- Floor of a bench centrifuge: everything stands on it. Datum: its centre, with y to the rear.
- Under it: four rubber feet, 40 mm across, tapped M8, at (±220, ±300).
- On it, posts tapped M6:
  - four corner posts, 25 mm square, at (±242, ±329.5)
  - four bowl posts at (±145, 73) and (±145, −217)
  - three motor posts at (0, 18) and (±77.9, −117)
- An M4 earth stud at (120, −280) must connect to the posts.
- Case: 514 mm wide inside. The front and rear panels' inner faces are 684 mm apart and lie against the corner posts.
- Load: 65 kg in all, of which 14 kg is motor and rotor, turning at up to 5,000 rpm.
- 50 a year.

All the positions lie in one plane, so the base is a single laser-cut plate with no bends, 513 × 684 × 5 mm. That leaves 0.5 mm at each side of the case and brings the ends flush with the corner posts.

Mild steel suits it: the plate weighs 13.8 kg, low down, where weight steadies a spinning machine. Even the full 65 kg at mid-span would give 638 × 600 / 4 = 95,700 N mm on a section of 2,140 mm³, about 45 MPa.

Every post hole is 6.6 mm, for M6 screws from below. The feet have 9 mm holes for M8 screws from above. With clearance everywhere, the posts can settle square before tightening.

The plate is powder-coated but masked at the screws, so bare metal carries the earth from stud to posts. Corners have a 3 mm radius.

The model, in build123d:

```python
"""Centrifuge base."""

import math
from types import SimpleNamespace as Sizes
from build123d import *

CLEAR = {2.5: 2.7, 3: 3.4, 4: 4.5, 5: 5.5, 6: 6.6, 8: 9}
STUD = (4, 12)
CENTRIFUGE = Sizes(at=(556.5, 176.5), w=517, d=687, skirt=25, foot=30, base=5, top=330, seal=7, foam=10, h=391, sheet=1.5, bend=2, post=25, screw_z=278, feet=(440, 600))
SPIN = Sizes(y=-72, ring=330, ring_t=5, plate=(380, 336), plate_z=200, plate_t=5, plate_posts=410, hole=76,
             motor_z=170, motor=(130, 112), motor_pcd=110, nose=60, shaft=20, key=(6, 25), rpm=5000)
MOUNT = Sizes(d=25, h=20, stud=18, pcd=180, plate=210, post=20, tapped=24)
ROTOR = Sizes(z=216, d=228, skirt=34, rim=154, h=102, hub=(46, 76), wells=6, tilt=30, mouth=(52, 92), hole=30.5, depth=95)  # 2800 g at the tubes' tips
DOWN = (Align.CENTER, Align.CENTER, Align.MAX)


def polar(radius, angle):
    return radius * math.cos(math.radians(angle)), radius * math.sin(math.radians(angle))


def circle_of(pcd, count, start=0.0):
    return [polar(pcd / 2, start + k * 360 / count) for k in range(count)]


def grid(nx, ny, px, py, at=(0, 0)):
    return [(at[0] + (i - (nx - 1) / 2) * px, at[1] + (k - (ny - 1) / 2) * py) for k in range(ny) for i in range(nx)]


def on_top(points, z):
    return [Pos(x, y, z) for x, y in points]


def rounded(width, depth, radius, z=0, at=((0, 0),)):
    with BuildSketch(Plane.XY.offset(z)) as sketch:
        with Locations(*at):
            RectangleRounded(width, depth, radius) if radius else Rectangle(width, depth)
    return sketch.sketch


def drill(places, d, depth):
    with Locations(*places):
        Cylinder(d / 2, depth, align=DOWN, mode=Mode.SUBTRACT)


C = CENTRIFUGE
C.floor, C.lid = C.foot + C.base, C.top + C.seal
C.posts = grid(2, 2, C.w - C.post - 8, C.d - C.post - 2 * C.sheet)
C.panel_screws = [(x, C.screw_z) for x, _ in C.posts[:2]]
C.lid_screws = [(way, y) for way in (-1, 1) for y in (-250, 250)]
SPIN.posts = [(x, y + SPIN.y) for x, y in circle_of(SPIN.plate_posts, 4, 45)]
MOUNTS = circle_of(MOUNT.pcd, 3, 90)
BASE_STUD = (120, -280)
SPIN.seat, SPIN.top = (ROTOR.z + z - SPIN.motor_z for z in ROTOR.hub)  # the hub's faces, above the motor's flange

with BuildPart() as base:
    extrude(rounded(C.w - 2 * C.sheet - 1, C.d - 2 * C.sheet, 3), amount=C.base)
    drill(on_top(C.posts + SPIN.posts + [(x, y + SPIN.y) for x, y in MOUNTS], C.base), CLEAR[6], C.base)
    drill(on_top(grid(2, 2, *C.feet), C.base), CLEAR[8], C.base)
    drill([Pos(*BASE_STUD, C.base)], STUD[0], C.base)

result = base.part
```
